Six lines leave each end of a moving energy chain and must be held there, so that the chain's motion never pulls on their connectors. They lie side by side on a flat steel or aluminium sheet, 10 mm apart from centre to centre, with diameters of 8, 8, 8, 7, 6 and 6 mm in that order; the first three are a cable and two water hoses with 5 mm bores, which must stay open. From the middle of the row, M4 nuts in the sheet stand 34.5 mm to each side, and the sheet is 83 mm wide there. The place is dusty and can get wet, and 600 pieces are needed a year.

One bar across all six lines needs only two screws. It is milled from 6061, 81 mm long and 12 x 12 mm in section, which fits the 83 mm sheet.

Each line has its own groove, as wide as the line and 0.6 mm less deep. With the bar screwed down on the sheet, every line is squeezed by the same 0.6 mm whatever its diameter, and the hoses stay open. The bar's feet meet the sheet, so over-tightening can't crush them.

Ribs of 2 mm or more between the grooves keep the lines in their lanes, and at least 4.6 mm of metal lies over the deepest groove. The M4 heads sit flush in 4 mm counterbores. Straight grooves, open at both ends, are cut in single passes. The bar is anodised.

The part in build123d (millimetres):

```python
"""Chain grip."""

from build123d import *

CLEARANCE = {2.5: 2.9, 3: 3.4, 4: 4.5, 5: 5.5, 6: 6.6, 8: 9}
COUNTERBORE = {3: 6.5, 4: 8, 5: 9.5, 6: 11}
UP, DOWN = (Align.CENTER, Align.CENTER, Align.MIN), (Align.CENTER, Align.CENTER, Align.MAX)


def grid(first, second):
    return [(a, b) for a in first for b in second]


def both(size, about=0):
    return about - size, about + size


def row(count, pitch, about=0):
    return [about + (k - (count - 1) / 2) * pitch for k in range(count)]


SPINDLE_LINES, Z_CABLES, LANE_PITCH = (8, 8, 8), (7, 6, 6), 10  # spindle cable, water in and water out; motor, encoder and signal cable
LINE_D = (*SPINDLE_LINES, *Z_CABLES)
GRIP_W = 12
GRIP_H = 12
GRIP_LAND = 5.5
GRIP_SINK = 4
GRIP_SQUEEZE = 0.6


def seats(normal, level, spots):
    """Places on the face at `level` that looks along `normal`; a spot holds the other two of x, y, z."""
    k = "XYZ".index(normal[1])
    way = [float(normal[0] + "1") * (i == k) for i in range(3)]
    return [Plane(origin=(*spot[:k], level, *spot[k:]), z_dir=way).location for spot in spots]


def on(normal, level, spots):
    return Locations(*seats(normal, level, spots))


def bore(diameter, depth):
    Cylinder(diameter / 2, depth, align=DOWN, mode=Mode.SUBTRACT)


def sunk(size, depth, through):
    """A clearance hole with a counterbore for a cap screw."""
    bore(CLEARANCE[size], through)
    bore(COUNTERBORE[size], depth)


def block(x, y, z, mode=Mode.ADD):
    """A box between two values of each coordinate."""
    with Locations((min(x), min(y), min(z))):
        Box(abs(x[1] - x[0]), abs(y[1] - y[0]), abs(z[1] - z[0]), align=Align.MIN, mode=mode)


def grip_grooves(lines):
    return [(both(d / 2, x), d - GRIP_SQUEEZE) for x, d in zip(row(len(lines), LANE_PITCH), lines)]


def grip_screws(grooves, middle=0, along=0):
    return grid(both(max(abs(side) for sides, _ in grooves for side in sides) + GRIP_LAND, middle), [along])


def grip_length(grooves):
    return 2 * grip_screws(grooves)[1][0] + GRIP_W


CHAIN_GROOVES = grip_grooves(LINE_D)
grooves = CHAIN_GROOVES

with BuildPart() as grip:
    Box(grip_length(grooves), GRIP_W, GRIP_H, align=UP)
    for sides, depth in grooves:
        block(sides, both(GRIP_W), (0, depth), Mode.SUBTRACT)
    with on("+Z", GRIP_H, grip_screws(grooves)):
        sunk(4, GRIP_SINK, GRIP_H)

result = grip.part
```
